Inside a robot's junction box, the cable bundle needs an anchor where it enters, so that a tug never reaches the connectors. Two M8 screws, 140 mm apart on a level line, already pass through the box's floor and can hold the anchor; from the midpoint between them, the cable window is 104 mm wide and reaches from 14 mm below to 44 mm above, and the bundle, about 30 mm thick, must come through it. The bundle is tied to a bought hexagon post with an M8 stud 8 mm long, standing at that midpoint, and may pull straight out with 200 N; the box is dry, and 300 anchors are needed a year.

A flat bar across the window does the job: 160 x 20 mm, with a 9 mm hole at each end for the box's own screws and an M8 thread in the middle for the post. At 20 mm wide it leaves 34 mm of the window open above it, enough for the bundle.

The thickness, 9.53 mm, comes from the post, whose 8 mm stud then finds its full length of thread. Strength follows: 200 N in the middle of 140 mm gives 7 N m, and over the 12 mm of steel beside the thread that is 7000 x 6 / (12 x 9.53²) = 39 MPa.

It is laser cut from mild steel plate, tapped in a jig, tumbled so that no edge cuts a cable, and zinc plated.

The part in CadQuery (millimetres):

```python
"""Tie bar."""

import cadquery as cq

CLEAR = {3: 3.4, 4: 4.5, 5: 5.5, 6: 6.6, 8: 9, 10: 11, 12: 13.5, 16: 17.5, 20: 22}  # ISO 273
BOX_SCREWS = [(x, z) for x in (-70, 70) for z in (40, 125)]
TIE_BAR = (160, 20, 9.53)  # strain relief across the box's window
TIE_BAR_TAP = 8

result = (
    cq.Workplane("XY")
    .box(*TIE_BAR, centered=(True, True, False))
    .edges("|Z")
    .fillet(4)
    .faces(">Z")
    .workplane(origin=(0, 0, 0))
    .pushPoints([(x, 0) for x, z in BOX_SCREWS[::2]])
    .hole(CLEAR[8])
    .faces(">Z")
    .workplane(origin=(0, 0, 0))
    .hole(TIE_BAR_TAP)
)
```
